- Carries a robot's next link on the output of a joint's gear, and is the lid of the gear's grease room.
- Datum: the gear's output face, z = 0, + toward the link.
- Gear: 85 across, recess 65 across and 3.3 deep, twelve M4 threads on a 77 circle.
- Motor shaft: its tip, 25 across, ends at z = 1.5 and turns at 3,000 rpm. A 32 x 4 seal on it starts at z = -1.6.
- Tube: 20 outside, through the middle, ends at z = 14 and turns with this part. It comes out backward for repair.
- Link: seats at z = 10, with a 36 mm bore and eight holes for M5 screws on a 56 circle, which go 8 deep at 10 kN each. A 4 mm dowel on that circle sets the angle.
- Peak torque 210 N m, tilting moment 140 N m.
- The link is taken off at repairs.
- 600 a year.

Torque goes in on one screw circle and out on a smaller one, so the part is a stepped disc. The rim, 85 across and 5 thick, takes the gear's screws. A boss, 68 across, rises to the link's seat and gives depth for the M5 threads.

On the link's side, friction carries 8 x 10 kN x 0.15 x 0.028 m = 336 N m, against 210. 7075 gives those threads a margin, since they are undone at repairs.

Grease decides the rest. A spigot of 64.96 centres the flange in the gear and has an O-ring groove; the shaft's seal sits in a bore on the same side. The M5 holes are blind, drilled 10.6 deep, and leave 2.4 mm of floor, or 1.1 under the drill's point, which is still shut.

On the link's side, a hub of 35.96 centres the link. The tube stops inside it against a small shoulder, and a radial M2.5 set screw holds it. Slacken that, and the tube draws out backward.

CAD program (OpenSCAD, mm):

```openscad
// Output flange 25. The lid of the gear's grease room: all its holes inside the O-ring are blind.
// The gear's output face, the brief's z = 0, lies at z = 41 here.

$fn = 96;
eps = 0.01;

FIT = 0.04;  // comes off each pilot
PRESS = 0.02;
LEAD = 0.5;  // lead-in chamfer
PITCH = 0.8;  // M5
CLEAR = 4.5;  // M4
REAM_STOCK = 0.2;  // a blind reamed hole is drilled so much smaller and deeper
REAM_ROOM = 1;
GLAND_W = 1.5;
GLAND_DEEP = 0.75;
SEAL_W = 4;
SPLINE_SPIGOT = 3;
TUBE_SCREW = 2.5;
PILOT_H = 5;
DOWEL_LENGTH = 8;

gear_length = 34;  // silk-hat gear with crossed roller bearing
spline_d = 85;
spline_circle = 77;
spline_bolts = 12;
cup_d = 61;
flange = 7;  // housing
tip_seal_d = 32;
tube = 20;
out_rim = 5;  // output flange
out_height = 10;
out_boss = 68;
link_circle = 56;  // of the link's dowel and screws
link_bolt = 5;
link_bolts = 8;
link_screw = 16;
link_wall = 8;
pilot = 36;
dowel = 4;

gear_top = flange + gear_length;
stub_end = gear_top - 2.1;
tip_seal = stub_end + 0.5;
face = gear_top + out_height;
flange_top = face + PILOT_H;
tube_front = flange_top - 1;
spline_bore = round(cup_d + 4);

function point(corner) = [corner[0] / 2, corner[1]];

// Radius and z of an outline of [diameter, z] or [diameter, z, chamfer] corners.
function corners(outline) =
    let (n = len(outline))
    [for (k = [0 : n - 1])
        let (here = point(outline[k]))
        each (len(outline[k]) > 2
            ? [for (j = [k + n - 1, k + 1])
                let (way = point(outline[j % n]) - here)
                here + way / norm(way) * outline[k][2]]
            : [here])];

// Diameter and depth of the thread for a screw that goes so far in, and of its drilled hole.
function blind(thread, engaged) = [
    [thread, round(10 * (engaged + 1.6 * PITCH)) / 10],
    [thread - PITCH, round(10 * (engaged + 3.2 * PITCH)) / 10]
];

DOWEL_DEPTH = DOWEL_LENGTH / 2 + 0.5;

// Diameter and depth of a dowel's blind hole, tight (-1) or sliding (1), and of its drilled hole.
function reamed(diameter, press, depth = DOWEL_DEPTH) = [
    [diameter + press * PRESS, depth],
    [diameter - REAM_STOCK, depth + REAM_ROOM]
];

under = gear_top - SPLINE_SPIGOT;
seal = tip_seal + SEAL_W;
bore = tube + FIT;
spigot = spline_bore - FIT;
rim = gear_top + out_rim;

output_flange_outline = [
    [tip_seal_d, under, LEAD],
    [spigot, under, 0.4],
    [spigot, gear_top],
    [spline_d, gear_top, 0.3],
    [spline_d, rim, 0.3],
    [out_boss, rim],
    [out_boss, face, 0.3],
    [pilot - FIT, face],
    [pilot - FIT, flange_top, LEAD],
    [tube - 2, flange_top, 0.3],
    [tube - 2, tube_front],
    [bore, tube_front],
    [bore, seal, 0.3],
    [tip_seal_d, seal]
];

module circle_of(diameter, count, start = 0) {
    for (k = [0 : count - 1])
        rotate([0, 0, start + 360 * k / count])
            translate([diameter / 2, 0, 0])
                children();
}

// Stepped hole, down from z = 0.
module blind_hole(steps) {
    for (step = steps)
        translate([0, 0, -step[1]])
            cylinder(d = step[0], h = step[1] + eps);
}

// The groove is that of the O-ring in the spigot.
module half_section() {
    difference() {
        polygon(corners(output_flange_outline));
        translate([spline_bore / 2 - GLAND_DEEP, gear_top - GLAND_W])
            square([GLAND_DEEP, GLAND_W]);
    }
}

difference() {
    rotate_extrude($fn = 192)
        half_section();

    // spline screws
    translate([0, 0, gear_top - eps])
        circle_of(spline_circle, spline_bolts, 180 / spline_bolts)
            cylinder(d = CLEAR, h = out_rim + 2 * eps);

    // the link's screws and dowel
    translate([0, 0, face]) {
        circle_of(link_circle, link_bolts, 180 / link_bolts)
            blind_hole(blind(link_bolt, link_screw - link_wall));
        translate([link_circle / 2, 0, 0])
            blind_hole(reamed(dowel, -1));
    }

    // the set screw that holds the centre tube
    translate([-pilot / 2 - eps, 0, face + PILOT_H / 2])
        rotate([0, 90, 0])
            cylinder(d = TUBE_SCREW, h = (pilot - tube) / 2 + 1 + eps);
}
```
